- A bright plate that marks the nose of a robotic mower.
- It lies on a flat pad of the top cover. The pad is 79 mm wide and 64 mm long, widest in front, and its sides close in by about 12° each toward the rear. It slopes 6.5° down to the front.
- The cover's skin can't be pierced there, since the electronics lie below.
- No load but hands, cloths and wet branches brushing over it; nothing should catch on its edge.
- Outdoors all year, with sun and a hose.
- 3,000 a year.

A bright surface that lasts outdoors points to chrome, and plating-grade ABS takes it well. The badge is moulded and then plated with 25 µm.

Its outline repeats the pad's taper and stays 2.7 mm inside it all round, so a small error in placing it doesn't show as an overhang. That makes it about 73 × 58 mm.

It is a plain plate, 3 mm thick. The back is flat and has no studs, because the skin below must stay whole; adhesive tape holds it.

The upper edge has a 2 mm radius, so that branches and cloths slide over it. It also spares the plating a sharp edge. The sides lean 2° to leave the mould, and the gate is on the narrow rear edge.

The model, in CadQuery:

```python
"""Badge."""

import math
import cadquery as cq

WALL = 3
BADGE_HALF = [(0, -31, 150), (39, -27.5, 11), (28, 23, 15), (0, 29, 50)]


def slope(angle):
    return math.tan(math.radians(angle))


def both(half):
    """A whole outline from the corners of its left half."""
    return [*half, *[(-c[0], *c[1:]) for c in reversed(half) if c[0]]]


def outline(corners, inset=0, z=0):
    """A closed wire through counterclockwise convex corners (x, y, radius), its sides moved in by inset."""
    points = [cq.Vector(x, y, z) for x, y, _ in corners]
    turns = []
    for k, (corner, point) in enumerate(zip(corners, points)):
        a = (point - points[k - 1]).normalized()
        b = (points[(k + 1) % len(points)] - point).normalized()
        tip = point + cq.Vector(-a.y - b.y, a.x + b.x, 0) * (inset / (1 + a.dot(b)))
        angle = math.atan2(a.cross(b).z, a.dot(b))
        r = corner[2] - inset
        reach = r * math.tan(angle / 2)
        middle = tip + (b - a).normalized() * (r * (1 / math.cos(angle / 2) - 1))
        turns.append([tip - a * reach, middle, tip + b * reach])
    edges = []
    for turn, following in zip(turns, turns[1:] + turns[:1]):
        edges.append(cq.Edge.makeThreePointArc(*turn))
        edges.append(cq.Edge.makeLine(turn[-1], following[0]))
    return cq.Wire.assembleEdges(edges)


def prism(corners, z0, z1, draft):
    """The outline raised from z0 to z1, narrowing by the draft as it goes."""
    bottom = outline(corners, 0, z0)
    top = outline(corners, (z1 - z0) * slope(draft), z1)
    return cq.Workplane(obj=cq.Solid.makeLoft([bottom, top], True))


BADGE_PLAN = both(BADGE_HALF)

badge = prism(BADGE_PLAN, 0, WALL, 2).faces(">Z").edges().fillet(2)

result = badge
```
